Datum: block centre on the board's top; x across, y along the row, z up, mm.

- Holds eight contact blades upright, and guides insulated wires, 1.0 to 1.4 thick, into them along x.
- Blades: 0.4 x 3.25, at 45° to the row, at y = ±2.05, ±5.95, ±10.05, ±13.95. Their shoulders rest at z = 1.6 and their tops are at 14.4; the straight slot starts at z = 13. Tails, 0.8 wide with barbs 1.06 across at z = 1.1, go through the board.
- An impact tool strikes each wire down with 100 N; the soldered tails share this.
- Room: 17.8 ahead, 17.6 behind, 25 above. The next block is 17 away, and a 7.5 cable with its fanned wires lies between.
- Wave soldered on the board; flux vapour must escape.
- 1.2 million a year.

Repeated blows call for a tough plastic, so the block is moulded in flame-retardant polycarbonate. Everything opens upward or downward, with 0.5° of draft on the tall walls, so the mould needs no slides.

It is 5.6 mm wide, which leaves an 11.4 mm lane for the cable. Each blade stands on the diagonal of a 2.7 mm square cell with 0.06 mm to spare at its edges at the foot and, through the draft, 0.15 mm at the height of the wire, so the cell's corners hold it when a wire twists it. At their foot the cells are 1.2 mm or more apart.

A wire enters through a 2.2 mm funnel and a slot 1.5 mm wide. On each side of the blade a rib, 0.4 mm thick once the cell's draft is taken off, narrows the slot to 0.8 mm and bites into the insulation. The slot's floor at 11 mm stops the wire 2 mm below the start of the blade's straight slot.

The floor is 1.6 mm thick. A channel in its underside, 2.2 x 0.4 mm, runs the full length and lets the flux out.

The model, in CadQuery:

```python
"""Block."""

from math import radians, tan
import cadquery as cq

EDGE_R = 1.0
DRAFT = 0.5
CORE_R = 0.25
SEAT_PLAY = 0.05
BLOCK_W = 5.6
BLOCK_L = 33.4
BLOCK_H = 16.2
BLOCK_FLOOR = 1.6
PAIR_PITCH, WIRE_PITCH, CELL, VENT_W, VENT_H = 8.0, 3.9, 2.7, 2.2, 0.4
WIRE_SLOT, WIRE_Z, FUNNEL_W, FUNNEL_H = 1.5, 11.0, 2.2, 1.2
RIB_GAP, RIB_T = 0.8, 0.5  # thin ribs bite into the insulation
BLADE_T = 0.4
BLADE_TAIL_W = 0.8
BLADE_ANGLE = 45.0
WIRE_YS = [(pair - 1.5) * PAIR_PITCH + side * WIRE_PITCH / 2 for pair in range(4) for side in (-1, 1)]


def mirrored(half):
    """The same corners on the other side of u = 0, in the opposite order."""
    return [(-u, *rest) for u, *rest in reversed(half)]


def vent():
    """The channel under a block, through which the flux of its solder joints escapes."""
    return cq.Workplane().box(VENT_W, BLOCK_L, VENT_H, centered=(True, True, False))


throat_z = BLOCK_H - FUNNEL_H
outline = cq.Sketch().rect(BLOCK_W, BLOCK_L).vertices().fillet(EDGE_R / 2)
part = cq.Workplane().placeSketch(outline).extrude(BLOCK_H, taper=DRAFT).cut(vent())

# a blade stands on the diagonal of each cell
cell_outline = cq.Sketch().rect(CELL, CELL).vertices().fillet(CORE_R)
cell = cq.Workplane("XY", origin=(0, 0, BLOCK_FLOOR)).placeSketch(cell_outline).extrude(BLOCK_H, taper=-DRAFT)
for y in WIRE_YS:
    part = part.cut(cell.translate((0, y, 0)))

for x, gap in (0, RIB_GAP), (CELL / 2 + RIB_T, WIRE_SLOT):
    slot = [(gap / 2, WIRE_Z), (gap / 2 + (throat_z - WIRE_Z) * tan(radians(DRAFT)), throat_z), (FUNNEL_W / 2, BLOCK_H)]
    cut = cq.Workplane("YZ", origin=(x, 0, 0))
    for y in WIRE_YS:
        cut = cut.polyline([(y + u, z) for u, z in slot + mirrored(slot)]).close()
    cut = cut.extrude(BLOCK_W)
    part = part.cut(cut).cut(cut.mirror("YZ"))

blade_seat = (
    cq.Workplane()
    .rect(BLADE_TAIL_W + SEAT_PLAY, BLADE_T + SEAT_PLAY)
    .extrude(BLOCK_FLOOR)
    .rotate((0, 0, 0), (0, 0, 1), BLADE_ANGLE)
)
for y in WIRE_YS:
    part = part.cut(blade_seat.translate((0, y, 0)))

result = part
```
